This upright carries the beam of a light pick-and-place unit, along with its wiring, and trainees must be able to shift every fitting on it up and down by hand. Heights are from its foot, which takes four M5 screws from below, each 15.25 mm from the axis in both directions: the beam's joint is centred at 362 mm on the front face with M5 fixings 44 and 67 mm above and below, a bracket sits at 340 mm on the rear face, wiring ducts cover the two sides, and a cable chain's end reaches up to 494 mm. The worst push on the unit gives 40 N m at the foot. The series is 50 a year, for indoor use.

Fittings that slide on all four faces ask for a slot in each, and 25 m a year is far too little for a die of my own. A stock 40 x 40 profile in 6063-T6, slot 8, is sawn to 499 mm and anodised. That covers the chain's end at 494 mm.

The section has a round port in each corner, 15.25 mm from the axis both ways. Tapped M5 for 12 mm at the foot, these ports take the screws without any added block. A 6.8 mm bore in the middle can hold an end cap's peg.

Counting only the four corners, 76 mm² each at 15.25 mm, the section modulus is at least 3,500 mm³. The stress at 40 N m is then 11 MPa.

The part in build123d (millimetres):

```python
"""Column."""

from build123d import *

Z = Vector(0, 0, 1)
CUT = Mode.SUBTRACT
PITCH = {2.5: 0.45, 3: 0.5, 4: 0.7, 5: 0.8, 6: 1.0, 10: 1.5, 12: 0.75}
TOP = 750
COLUMN_SLOT = [(4.1, 0), (4.1, 2.1), (10.5, 2.1), (10.5, 7), (5, 12.5)]  # slot 8
COLUMN = 40
HEIGHT = 1260
CAP_T = 3
COLUMN_PORT, COLUMN_BORE = 15.25, 6.8
FOOT_T = 8
COLUMN_L = HEIGHT - CAP_T - TOP - FOOT_T


def seat(at, up=Z, x=None):
    """A place whose z axis points along up."""
    return Location(Plane(origin=at, x_dir=x, z_dir=up))


def drill(points, way, d, depth):
    with Locations(*[seat(p, way) for p in points]):
        Cylinder(d / 2, depth, align=(Align.CENTER, Align.CENTER, Align.MIN), mode=CUT)


def outline(points, r=0):
    with BuildSketch() as sketch:
        with BuildLine():
            Polyline(points, close=True)
        make_face()
        if r:
            fillet(sketch.vertices(), r)
    return sketch.sketch


def along_z(sketch, zs, mode=Mode.ADD):
    extrude(Plane.XY.offset(zs[0]) * sketch, amount=zs[1] - zs[0], dir=Z, mode=mode)


def t_slot(half):
    """A T-slot that opens upward at the origin."""
    return outline([(w, -d) for w, d in half] + [(-w, -d) for w, d in half[::-1]])


PORTS = [(a * COLUMN_PORT, b * COLUMN_PORT) for a in (-1, 1) for b in (-1, 1)]
PORT_THREAD = 12


def column_section():
    with BuildSketch() as section:
        RectangleRounded(COLUMN, COLUMN, 2)
        with PolarLocations(COLUMN / 2, 4):
            add(t_slot(COLUMN_SLOT), rotation=-90, mode=CUT)
        Circle(COLUMN_BORE / 2, mode=CUT)
        with Locations(*PORTS):
            Circle((5 - PITCH[5]) / 2, mode=CUT)
    return section.sketch


with BuildPart() as column:
    along_z(column_section(), (0, COLUMN_L))
    drill([(*p, 0) for p in PORTS], Z, 5, PORT_THREAD)

result = column.part
```
